The crank drives a robot's elbow from the shoulder axis. Datum: that axis and the arm's middle plane; x right, y forward, z up, crank pointing back, in mm.

- Reducer carrier at x −222: 80 spigot, eighteen M16 in three groups on 164 and 110 circles, 12 mm pin at 56. Its grease comes in through the crank, from an M8 nipple on the axis.
- Arm's left leg: rides on the crank by a 200 x 250 x 24 bearing, x −218 to −194. With the arm 90° above the crank, an 8 mm mastering pin passes from the front through the leg into the crank, at x −182, z 0. Only the reducers locate both parts axially.
- Rod pin at y −500: 45 shank, six M8 on a 64 circle, from x 28 to −28; rod centred at x −67.
- Arm: 22° to 158° above the crank; 100 half depth, 280 from the axis. The crotch between its legs lies 196 from the axis.
- Stops, 80 mm buffers: one faces back in the plane y 0, at z 163, x −44; one meets the underside at y −305, z −140, x −22.

Peak torque is 10,700 N m either way, so the rod pulls up to 57 kN. 300 a year.

Peak torque, hard stops and a cranked shape call for ductile iron, sand-cast, with hub, web, pin boss and stop heel in one piece.

The hub carries the 200 mm journal and is hollow from the right. A 50 mm floor stays behind the reducer face for the M16 threads. The journal is 1 mm longer than the bearing needs, so the bearing never locates the crank axially.

The web bows downward. At 22° a straight web would run into the arm: 282 mm out, the two centrelines are only 106 mm apart. The bow puts the web's top edge 44 mm below the crank's line there.

The bow costs bending. There the web is about 98 x 57 mm. At 158° the rod's two components add up: 21.4 kN × 218 mm + 53 kN × 93 mm = 9.6 kN m, or 105 MPa. The rod also pulls 46 mm beside the web; with that and the direct pull it sees about 160 MPa.

A heel on the hub, about 190 mm high, meets the first buffer.

CAD program (FreeCAD, mm):

```python
"""Crank."""

import math
import FreeCAD as App
import Part
from FreeCAD import Vector

RIGHT, LEFT, AHEAD, UP = Vector(1, 0, 0), Vector(-1, 0, 0), Vector(0, 1, 0), Vector(0, 0, 1)
PITCH = {8: 1.25, 16: 2}
LEAD_IN = 0.6  # chamfer on bores, spigots and shaft ends
LIGHT = 0.02  # goes on the bearing's journal, k6
REAM_PAST = 3  # the drill goes this far past the reamer
DRAFT = 2

CRANK = 500
CRANK_FACE = -222
REDUCER_SPIGOT = 5
ARM_SPIGOT = 80
CARRIER_ROWS = [(164, (-27, -9, 9, 27)), (110, (-22, 22))]  # six screws pass through each of the carrier's posts, between the crankshafts: circle, angles
CARRIER_DOWEL = 56  # from the axis of an arm reducer to the dowel that clocks its link
ZERO_PIN = 8  # two reamed holes across each axis line up at its zero, and take the mastering pin
CRANK_BEARING_BORE, CRANK_BEARING_WIDE = 200, 24
SMALL_SEAL_BORE = 45
GRIP = 56
PIN_CIRCLE = 64

LEG_FACE = CRANK_FACE + 4
ELBOW_ZERO_X = -182
CRANK_PARTING, CRANK_HUB_R, CRANK_HUB = -20, 116, (-150, 14)
CRANK_PLAN = [(26, -560), (26, -470), (-12, -90), (-12, 120), (-80, 120), (-80, -90), (-26, -436), (-26, -560)]  # x, y: the web leans over into the drive rod's plane
CRANK_OUTLINE = [(0, 0, 108), (-282, 106, -150), (-CRANK, 0, 48), (-270, 130, 272)]
CRANK_HEEL, CRANK_HEEL_X = [(16, 98, 8), (8, 123, -8), (-8, 183, 8), (-38, 179, 8), (-100, 30, 8)], (-78, -8)  # for the elbow's lower stop; it passes under the arm's crotch
CRANK_SHOULDER, CRANK_FLOOR = 214, -172
CRANK_END_PLAY = 1  # between that shoulder and the bearing: the two reducers alone place crank and arm along their axis
BOSS_R = 52


def polar(at, r, angle):
    """The spot at this radius and angle round at, across x."""
    a = math.radians(angle)
    return at + Vector(0, r * math.cos(a), r * math.sin(a))


def post_spots(at):
    """The three groups of screws of an arm reducer; the first stands round the dowel."""
    return [polar(at, circle / 2, post + angle) for post in (90, 210, 330) for circle, angles in CARRIER_ROWS for angle in angles]


def belt(circles, x):
    """The smooth outline at x that runs anticlockwise round circles (y, z, radius); a negative radius is a hollow."""
    turns = []
    for (ya, za, ra), (yb, zb, rb) in zip(circles, circles[1:] + circles[:1]):
        turns.append(math.atan2(zb - za, yb - ya) - math.acos((ra - rb) / math.hypot(yb - ya, zb - za)))

    def on(circle, turn):
        y, z, r = circle
        return Vector(x, y + r * math.cos(turn), z + r * math.sin(turn))

    edges = []
    for k, circle in enumerate(circles):
        start, end = turns[k - 1], turns[k]
        if circle[2] > 0:
            middle = start + (end - start) % (2 * math.pi) / 2
        else:
            middle = start - (start - end) % (2 * math.pi) / 2
        edges.append(Part.Arc(on(circle, start), on(circle, middle), on(circle, end)).toShape())
        following = circles[(k + 1) % len(circles)]
        edges.append(Part.LineSegment(on(circle, end), on(following, end)).toShape())
    return Part.Wire(edges)


def spun(points):
    """The solid that the outline (radius, z) sweeps round z."""
    corners = [Vector(r, 0, z) for r, z in points]
    return Part.Face(Part.makePolygon(corners + corners[:1])).revolve(Vector(0, 0, 0), UP, 360)


def drafted(circles, parting, ends, edge=0, draft=DRAFT):
    """A boss or web that narrows from the parting at x to each of its ends."""
    sections = []
    for x in sorted([parting, *ends]):
        shrunk = [(y, z, r - abs(x - parting) * math.tan(math.radians(draft))) for y, z, r in circles]
        if len(shrunk) > 1:
            sections.append(belt(shrunk, x))
        else:
            y, z, r = shrunk[0]
            sections.append(Part.Wire([Part.makeCircle(r, Vector(x, y, z), RIGHT)]))
    boss = Part.makeLoft(sections, True, True)
    if edge:
        rims = [e for e in boss.Edges if e.BoundBox.XLength < 0.01 and abs(e.CenterOfMass.x - parting) > 0.1]
        boss = boss.makeFillet(edge, rims)
    return boss


def placed(solid, spots, out):
    """Copies of the solid at the spots, with its z along out."""
    copies = []
    for at in spots:
        copy = solid.copy()
        copy.Placement = App.Placement(at, App.Rotation(UP, out))
        copies.append(copy)
    return copies


def drill_tip(d, depth, point=140):
    return -depth - d / 2 * math.tan(math.radians(90 - point / 2))


def seat(spots, out, d, depth):
    """Bores with a lead-in; out points away from the metal."""
    return placed(spun([(0, 0), (d / 2 + LEAD_IN, 0), (d / 2, -LEAD_IN), (d / 2, -depth), (0, -depth)]), spots, out)


def tap(spots, out, d, depth, drilled=0):
    """Tapped holes, drilled three pitches deeper, or on as a grease way."""
    drill, deep = d - PITCH[d], drilled or depth + 3 * PITCH[d]
    return placed(spun([(0, 0), (d / 2, 0), (d / 2, -depth), (drill / 2, -depth), (drill / 2, -deep), (0, drill_tip(drill, deep))]), spots, out)


def ream(spots, out, d, depth):
    """Dowel holes."""
    drill, deep = d - 0.3, depth + REAM_PAST
    over = 1  # some start on a sloping skin
    return placed(spun([(0, over), (d / 2, over), (d / 2, -depth), (drill / 2, -depth), (drill / 2, -deep), (0, drill_tip(drill, deep))]), spots, out)


def crank_plan(radius=20):
    """The web seen from above, with its bends rounded; the square ends lie beyond the web's outline."""
    corners = [Vector(x, y, -200) for x, y in CRANK_PLAN]
    ends = (min(c.y for c in corners), max(c.y for c in corners))
    bends = []
    for before, corner, after in zip(corners[-1:] + corners[:-1], corners, corners[1:] + corners[:1]):
        if corner.y in ends:
            bends.append([corner])
            continue
        back, ahead = (before - corner).normalize(), (after - corner).normalize()
        half = back.getAngle(ahead) / 2
        inward = (back + ahead).normalize()
        reach = radius / math.tan(half)
        bends.append([corner + back * reach, corner + inward * (radius / math.sin(half) - radius), corner + ahead * reach])
    edges = []
    for bend, following in zip(bends, bends[1:] + bends[:1]):
        if len(bend) == 3:
            edges.append(Part.Arc(*bend).toShape())
        edges.append(Part.LineSegment(bend[-1], following[0]).toShape())
    return Part.Face(Part.Wire(edges)).extrude(Vector(0, 0, 400))


def crank_web():
    web = drafted(CRANK_OUTLINE, CRANK_PARTING, [CRANK_PARTING - 64, CRANK_PARTING + 64])
    web = web.common(crank_plan()).removeSplitter()
    flanks = []
    for f in web.Faces:
        u0, u1, v0, v1 = f.ParameterRange
        if abs(f.normalAt((u0 + u1) / 2, (v0 + v1) / 2).x) > 0.9:
            flanks.extend(f.Edges)
    return web.makeFillet(5, [e for e in flanks if sum(e.isSame(other) for other in flanks) == 1])


def crank_skin():
    skin = crank_web()
    skin = skin.fuse(drafted([(0, 0, CRANK_HUB_R)], CRANK_PARTING, CRANK_HUB))
    skin = skin.fuse(drafted(CRANK_HEEL, CRANK_PARTING, CRANK_HEEL_X, 4))
    skin = skin.fuse(drafted([(-CRANK, 0, BOSS_R)], CRANK_PARTING, [-GRIP / 2, GRIP / 2], 1.5))
    return skin.removeSplitter()


def crank_pocket():
    """The hub is hollow from the right."""
    return drafted([(0, 0, CRANK_HUB_R - 20)], CRANK_HUB[1] + 1, [CRANK_FLOOR], 14, 3)


face, pin = Vector(CRANK_FACE, 0, 0), Vector(GRIP / 2, -CRANK, 0)
crank_cuts = [
    *seat([face], LEFT, ARM_SPIGOT, REDUCER_SPIGOT + 1),
    *tap(post_spots(face), LEFT, 16, 34),  # carrier screws
    *ream([Vector(CRANK_FACE, 0, CARRIER_DOWEL)], LEFT, 12, 16),  # clock
    *tap([Vector(CRANK_FLOOR, 0, 0)], RIGHT, 8, 10, 46),  # grease
    *ream([Vector(ELBOW_ZERO_X, CRANK_SHOULDER / 2, 0)], AHEAD, ZERO_PIN, 10),
    *seat([pin], RIGHT, SMALL_SEAL_BORE, GRIP + 1),
    *tap([polar(pin, PIN_CIRCLE / 2, 60 * k) for k in range(6)], RIGHT, 8, 20),  # pin screws
]

journal, neck = LEG_FACE + CRANK_BEARING_WIDE + CRANK_END_PLAY - CRANK_FACE, CRANK_HUB[0] - CRANK_FACE
r, shoulder = (CRANK_BEARING_BORE + LIGHT) / 2, CRANK_SHOULDER / 2
spigot = spun([(0, 0), (r - LEAD_IN, 0), (r, LEAD_IN), (r, journal), (shoulder, journal), (shoulder, neck), (0, neck)])

crank = crank_skin()
crank = crank.fuse(placed(spigot, [face], RIGHT)).removeSplitter()
crank = crank.cut(crank_pocket())
crank = crank.cut(crank_cuts).removeSplitter()

result = crank
Part.show(result)
```
